Inside each battery pack of a walking robot, a block of lithium cells must be held without touching the hard case. These pads do that above and below the block.

The block weighs 1.95 kg and is 66 mm wide and 155 mm long, with 6 mm radii along its long edges. The gap to the case is 7 mm above and 7 mm below. Each gap takes two pads, centred 45 mm before and behind the block's middle. Along the case's corners run 8 mm round posts, centred 32 mm to either side of the pack's middle line, and they stand partly in these gaps. The block can rise or sink 1.8 mm before its rounded edges meet them. Reckon with shocks of 3 g from hard steps. The pads go in with the block as it slides into the case lengthwise, so they must not shift. A robot has two packs, which makes 320 pads a year.

The pad has to stay tight while the block shakes, and give a little when the case varies. I use closed-cell foam 10 mm thick, squeezed to 7 mm. At 30% it keeps pressing on both faces even if the gap grows by a millimetre.

The posts set the width. They leave 2 × (32 − 4) = 56 mm between them, so a 50 mm pad has 3 mm a side to bulge into. It also stays on the flat part of the block, which is about 54 mm wide between the rounded edges.

The length is 40 mm. At 3 g the lower two pads carry at most 1.95 × 9.81 × 3 = 57 N on 4,000 mm², or 14 kPa, on top of the squeeze, since the upper two ease as the block sinks. It must sink less than the 1.8 mm that it has to the posts. A foam that needs 35 kPa for its first 25%, or 2.5 mm, gives about 2.5 × 14 / 35 = 1 mm, so the foam ordered must be at least that firm. How the foam settles over time is to be tested.

The foam is self-adhesive, so the pads stay on the block as it slides in. They are laser-cut from sheet, and the 2 mm corner radii make them less likely to peel.

The model, in CadQuery:

```python
"""Cell pad, drawn unsqueezed from the middle of its glued face: x runs across the block, y along it, z away from it."""

import cadquery as cq

THICK_FOAM = 10

CELL_PAD = (50, 40)


def foam_pad(size, thick):
    return (
        cq.Workplane("XY")
        .rect(*size)
        .extrude(thick)
        .edges("|Z")
        .fillet(2)
    )


def make_cell_pad():
    return foam_pad(CELL_PAD, THICK_FOAM)


result = make_cell_pad()
```
